At the tip of a robot's wrist, a bearing carries the turning tool flange. This part holds the bearing's outer ring in its housing and carries the seal in front of it. Distances count forward from the housing's front face.

- The housing is 88 mm across. The outer ring, 65 mm in diameter, stands 1.2 mm proud of it. The bearing's inner ring is 51.3 mm across and must turn freely.
- Six M4 screws come from the front and pass through the housing, on a 76 mm circle at 50, 90, 130, 230, 270 and 310°.
- The seal is 50 × 62 × 5 mm and runs on the flange's 50 mm rim.
- A 4 mm gauge hole in that rim, centred at 12.2 mm, must stay open.
- Peak bending moment is 56 N m. Coolant mist and dust are about.
- Yearly need: 400.

The ring has to be clamped, so the cap must touch it before it touches the housing. I give the cap a recess 65 mm wide and 1 mm deep. The ring stands 1.2 mm proud, which leaves a 0.2 mm gap at the housing for the screws to pull against. Left open, that gap would let coolant mist in to the screws and the ring's seat, so it is filled with liquid gasket all round at assembly, with none on the ring's face.

It is a plain ring, so I turn it from 6061-T6, drill it and paint the outside. At 8 mm thick it ends 8.2 mm ahead of the housing, clear of the gauge hole. The seal sits in a 62 mm bore, 5 mm deep. Behind it a lip with a 57 mm bore presses on the outer ring and stays nearly 3 mm off the inner one all round.

The screw heads sink fully into 7.6 mm counterbores, with 4 mm of metal under them. That leaves 3.2 mm of wall to the seal and 2.2 mm to the outside, or 1 mm at the chamfered edge. In the worst direction, 56 N m pulls about 630 N on a screw, which an M4's preload covers.

The part in build123d (millimetres):

```python
"""Flange cap. z points forward and counts from the wrist's centre; the housing's front face is at z = 83.3."""

import math
from collections import namedtuple
from build123d import *

X, Y, Z = Vector(1, 0, 0), Vector(0, 1, 0), Vector(0, 0, 1)
CLEAR = {3: 3.4, 4: 4.5, 5: 5.5, 6: 6.6, 8: 9, 10: 11, 16: 18}


def seat(way, spot=(0, 0, 0), turn=0):
    """The place at spot whose z points along way."""
    return Location(Plane(origin=spot, x_dir=Y if abs(way.X) > 0.9 else X, z_dir=way)) * Rot(0, 0, turn)


def ring(way, centre, circle, angles):
    """Points of a bolt circle."""
    return [(seat(way, centre, angle) * Pos(circle / 2, 0, 0)).position for angle in angles]


def rounded(plane, points):
    """A closed sketch through points; a third number rounds that corner."""
    with BuildSketch() as outline:
        with BuildLine():
            Polyline(*[point[:2] for point in points], close=True)
        make_face()
        for u, v, radius in (point for point in points if len(point) == 3):
            fillet(outline.vertices().sort_by_distance((u, v, 0))[0], radius)
    return plane * outline.face()


def chamfered(points):
    """The corners of a turned profile (radius, z); a third number chamfers that corner."""
    corners = []
    for k, point in enumerate(points):
        here = Vector(*point[:2])
        if len(point) == 3:
            corners += [tuple(here + (Vector(*points[n % len(points)][:2]) - here).normalized() * point[2])[:2] for n in (k - 1, k + 1)]
        else:
            corners.append(point)
    return corners


def spun(points, way=Z, centre=(0, 0, 0)):
    """A body of revolution about way, from (radius, height) points as for rounded()."""
    with BuildPart() as body:
        revolve(rounded(Plane.XZ, points), axis=Axis.Z)
    return body.part.moved(seat(way, centre))


def oblong(plane, u0, u1, v0, v1, radius):
    return rounded(plane, [(u0, v0, radius), (u1, v0, radius), (u1, v1, radius), (u0, v1, radius)])


Cut = namedtuple("Cut", "kind way spots d depth above cored lead size", defaults=(0, 0, 0, None))


def recess(way, spots, d, depth, above=0, cored=0, island=None):
    """A milled counterbore or spot face; with an island, a ring."""
    return Cut("recess", way, [Vector(s) for s in spots], d, depth, above, cored, size=island)


def drilled(way, spots, d, depth):
    return Cut("drill", way, [Vector(s) for s in spots], d, depth)


def tap_drill(cut):
    """Diameter and depth of the hole under a thread."""
    return math.ceil(round(cut.d - cut.size, 2) * 10) / 10, cut.depth + 2.5 * cut.size


def machine(cuts):
    """Cuts these features into the part that is being built."""
    for cut in cuts:
        r = cut.d / 2
        if cut.kind == "flat":
            w, h = cut.size
            extrude(oblong(Plane(seat(cut.way, cut.spots[0])), -w / 2, w / 2, -h / 2, h / 2, r), amount=cut.above, dir=cut.way, mode=Mode.SUBTRACT)
            continue
        top = cut.above or (0.5 if cut.kind in ("drill", "tap", "ream") else 0)
        mouth = [(r + cut.lead, 0), (r, -cut.lead)] if cut.lead else [(r, top)]
        floor = [(r, -cut.depth), (0, -cut.depth)]
        if cut.kind == "tap":
            core, deep = tap_drill(cut)
            floor = [(r, -cut.depth), (core / 2, -cut.depth), (core / 2, -deep), (0, -deep)]
        island = cut.size / 2 if cut.kind == "recess" and cut.size else 0
        hole = spun([(island, top), *mouth, *floor[:-1], (island, floor[-1][1])])
        with Locations(*[seat(cut.way, spot) for spot in cut.spots]):
            add(hole, mode=Mode.SUBTRACT)


WRIST_BARREL = 88
WRIST_CIRCLE = 76
ROLLER_X, ROLLER_W, CAP_FRONT = 74.5, 10, 91.5
ROLLER_END = ROLLER_X + ROLLER_W
WRIST_ANGLES = (50, 90, 130, 230, 270, 310)
FLANGE_CAP = [(32.5, ROLLER_END - 1, 0.3), (WRIST_BARREL / 2, ROLLER_END - 1, 0.7), (WRIST_BARREL / 2, CAP_FRONT, 1.2), (31, CAP_FRONT, 0.5), (31, CAP_FRONT - 5), (28.5, CAP_FRONT - 5), (28.5, ROLLER_END), (32.5, ROLLER_END)]
FLANGE_CAP_CUTS = [recess(Z, ring(Z, (0, 0, CAP_FRONT), WRIST_CIRCLE, WRIST_ANGLES), 7.6, 4), drilled(Z, ring(Z, (0, 0, CAP_FRONT - 4), WRIST_CIRCLE, WRIST_ANGLES), CLEAR[4], 5)]
profile = FLANGE_CAP
cuts = FLANGE_CAP_CUTS

with BuildPart() as part:
    revolve(rounded(Plane.XZ, chamfered(profile)), axis=Axis.Z)
    machine(cuts)

result = part.part
```
